A pool cleaner's steel shafts sit toward +x and would sink it crooked. This piece corrects that from under the dome. Origin: the floor under the hose axis; y to the rear, z up, in mm.

- Displace at least 80 cm³, with the centre of lift at positive x and y.
- Stay above z = 104.
- The dome's inner face peaks at z = 127.4, at y = -22, with radii of about 377 across and 417 along. Its rear wall leans from y = 55 at z = 101 to y = 26 at z = 131.
- A neck of 62.7 diameter stands on the hose axis.
- Screw bosses hang from the dome at (±44, ±44) and (±66, 36). They are 8.4 across at z = 94 and widen upward by 0.6 degrees a side.
- Ribs stand at x = -43 to -37, within y = ±4.
- Keep the 3 mm air hole at (50, 2) open.
- Chlorinated water, 3 m deep. No tools to fit it. 30,000 a year.

The piece has to displace water and weigh almost nothing, and it must not soak at 3 m. Closed-cell foam does that, blown in a shut mould that parts at the flat underside, z = 104.6.

In plan it is an L, 138 by 76.5 mm, lying behind the neck and widening forward on the +x side, where the steel is. Its top follows the dome 0.4 mm below the inner face, so nearly all the height there is used. That gives some 90 cm³.

It needs no fastener. Three of the bosses run through it, and their holes are 0.4 mm smaller than the bosses, so the foam grips when it is pushed up. The two holes at y = 44 break out through the rear edge, but in the lowest 7 mm they still wrap more than half of each boss. A 65.4 mm bore clears the neck by 1.3 mm, and a 10 mm hole keeps the air hole open.

CAD program (build123d, mm):

```python
"""Dome float. It is pushed on the three screw bosses that it spans, and leaves the air hole open"""

import functools
import math
from build123d import *

DRAFT = 0.6
WALL = 2.6
DOME_ROWS = [  # z, apex y, front corner x and y, flank x, rear corner x and y
    (44, -93, 115, -62, 135, 143, 83),
    (74, -92, 111, -57, 131, 139, 76),
    (104, -86, 106, -50, 126, 133, 58),
    (134, -58, 99, -38, 118, 122, 29),
]
DOME_RADII, DOME_FLANK_Y, CREASE_RADIUS = (250, 30, 100, 16), 0, 3
CROWN_Z, CROWN_Y, CROWN_ACROSS, CROWN_ALONG = 130, -22, 380, 420
AIR_HOLE_X = 50
AIR_HOLE_Y = 2
DOME_FLOAT = [(-58, 12, 6), (20, 12, 0), (20, -30, 0), (80, -30, 10), (80, 46.5, 8), (-58, 46.5, 4)]
DOME_FLOAT_Z, DOME_FLOAT_BORE, DOME_FLOAT_VENT, FOAM_SQUEEZE = 104.6, 65.4, 10, 0.4
BOSS_D = 8.4
TOWERS = [(44, 44), (-44, 44), (44, -44), (-44, -44), (66, 36), (-66, 36)]
TOWER_Z = 94


def tan(degrees):
    return math.tan(math.radians(degrees))


def both_sides(half):
    """The whole outline from its right half."""
    return [*half, *((-x, y, r) for x, y, r in reversed(half) if x)]


def outline(corners, z=0, inset=0):
    """A closed wire of lines and corner arcs at height z, moved inward by inset."""
    bends = []
    for before, (x, y, radius), after in zip(corners[-1:] + corners[:-1], corners, corners[1:] + corners[:1]):
        come, go = Vector(x - before[0], y - before[1]).normalized(), Vector(after[0] - x, after[1] - y).normalized()
        turn = math.atan2(come.cross(go).Z, come.dot(go))
        inward = Vector(-come.Y - go.Y, come.X + go.X).normalized()
        corner = Vector(x, y, z) + inward * (inset / math.cos(turn / 2))
        radius = radius and max(radius - math.copysign(1, turn) * inset, 0.2)
        leg, sag = radius * math.tan(abs(turn) / 2), math.copysign(radius / math.cos(turn / 2) - radius, turn)
        bends.append((corner - come * leg, corner + inward * sag, corner + go * leg))
    edges = []
    for bend, following in zip(bends, bends[1:] + bends[:1]):
        if (bend[0] - bend[2]).length > 1e-6:
            edges.append(Edge.make_three_point_arc(*bend))
        edges.append(Edge.make_line(bend[2], following[0]))
    return Wire(edges)


def prism(corners, z0, z1, draft=0.0, inset=0.0):
    """An outline extruded from z0 to z1, up or down, narrowing by the draft."""
    if not draft:
        return Solid.extrude(Face(outline(corners, z0, inset)), (0, 0, z1 - z0))
    return Solid.make_loft([outline(corners, z0, inset), outline(corners, z1, inset + abs(z1 - z0) * tan(draft))], ruled=True)


def peg(x, y, diameter, z0, z1, draft=0.0):
    """A round boss or core pin from z0 to z1, narrowing by the draft."""
    base, height = Plane((x, y, z0), x_dir=(1, 0, 0), z_dir=(0, 0, z1 - z0)), abs(z1 - z0)
    return Solid.make_cone(diameter / 2, diameter / 2 - height * tan(draft), height, base) if draft else Solid.make_cylinder(diameter / 2, height, base)


def one(shape):
    """The main solid of a boolean's result."""
    return max(Compound(shape).solids() if isinstance(shape, list) else shape.solids(), key=lambda solid: solid.volume)


@functools.cache
def dome(depth=0.0):
    """The dome's body, less a skin of that depth."""
    sections = []
    for z, apex, corner_x, corner_y, flank_x, rear_x, rear_y in DOME_ROWS:
        points = [(0, apex), (corner_x, corner_y), (flank_x, DOME_FLANK_Y), (rear_x, rear_y)]
        lean = 1.2 if z > CROWN_Z else 1
        sections.append(outline(both_sides([(*p, r) for p, r in zip(points, DOME_RADII)]), z - depth, depth * lean))
    radius, top, half = CROWN_ACROSS - depth, CROWN_Z - depth, 160
    edge = top - radius + math.sqrt(radius**2 - half**2)
    arch = Edge.make_three_point_arc((-half, CROWN_Y, edge), (0, CROWN_Y, top), (half, CROWN_Y, edge))
    foot = Wire.make_polygon([(half, CROWN_Y, edge), (half, CROWN_Y, 0), (-half, CROWN_Y, 0), (-half, CROWN_Y, edge)], close=False)
    pivot = Axis((0, CROWN_Y, CROWN_Z - CROWN_ALONG), (1, 0, 0))
    roof = Solid.revolve(Face(Wire([arch, *foot.edges()])).rotate(pivot, -20), 40, pivot)
    body = one(Solid.make_loft(sections) & roof)
    crease = [e for e in body.edges() if e.bounding_box().min.Z > DOME_ROWS[1][0]]
    return body if depth else body.fillet(CREASE_RADIUS, crease)


boss_d = BOSS_D + 2 * (DOME_FLOAT_Z - TOWER_Z) * tan(DRAFT)
holes = [(0, 0, DOME_FLOAT_BORE), (AIR_HOLE_X, AIR_HOLE_Y, DOME_FLOAT_VENT), *((x, y, boss_d - FOAM_SQUEEZE) for x, y in TOWERS if y > 0 and x > DOME_FLOAT[0][0])]
with BuildPart() as foam:
    add(prism(DOME_FLOAT, DOME_FLOAT_Z, CROWN_Z, 1.5))
    add(dome(WALL + 0.4), mode=Mode.INTERSECT)
    add([peg(x, y, d, DOME_FLOAT_Z, CROWN_Z, -DRAFT) for x, y, d in holes], mode=Mode.SUBTRACT)

result = foam.part
```
